Background: a parts bowl is covered by a hinged lid, an open metal frame that still needs its infill.

- The frame is 6 mm thick and 534 mm square outside, with a 478 mm square window.
- The infill goes on from below. It must stay within 505 mm square, as the heads of the handle's screws, under the frame, lie beyond that.
- There is over 100 mm of free height below.
- It keeps tools and falling dirt out of the bowl and damps some of its noise. It need not be dust-tight.
- An operator lifts the lid with one hand several times a shift, so it should be light.
- The only load is its own weight. 20 a year.

Light and quiet point to plastic sheet. I take 3 mm ABS, cut by router to 498 mm square, which weighs about 0.8 kg. A laser would melt its edges and give off hydrogen cyanide. The same size in 3 mm aluminium would weigh 2 kg and ring.

The size gives a 10 mm lap on the frame all round and stays inside the 505 mm limit. Four M3 screws hold it, one in each corner. Their 3.4 mm holes lie 5 mm from the edges, in the middle of the lap.

A plain sheet couldn't be screwed on, so the program cuts these four holes right through, at x and y = ±244 mm from the middle.

With only corner screws, the sheet hangs between them. I estimate 8 mm of sag in the middle under its own weight, and the sides droop from the frame as well. There is room below, and the lid need not seal, so I accept it. If dust proves a nuisance, a screw in the middle of each side would close most of the gap.

CAD program (FreeCAD, mm):

```python
"""Lid panel."""

import FreeCAD as App
import Part
from FreeCAD import Vector

LID_PANEL = Vector(498, 498, 3)

panel = Part.makeBox(LID_PANEL.x, LID_PANEL.y, LID_PANEL.z, -LID_PANEL / 2)

holes = []
for x in (-244, 244):  # for M3 screws, in the middle of the lap on the frame
    for y in (-244, 244):
        at, way = Vector(x, y, -LID_PANEL.z / 2), Vector(0, 0, 1)
        holes.append(Part.makeCylinder(3.4 / 2, LID_PANEL.z, at, way))

result = panel.cut(holes)
if len(result.Solids) == 1:
    result = result.Solids[0]
Part.show(result)
```
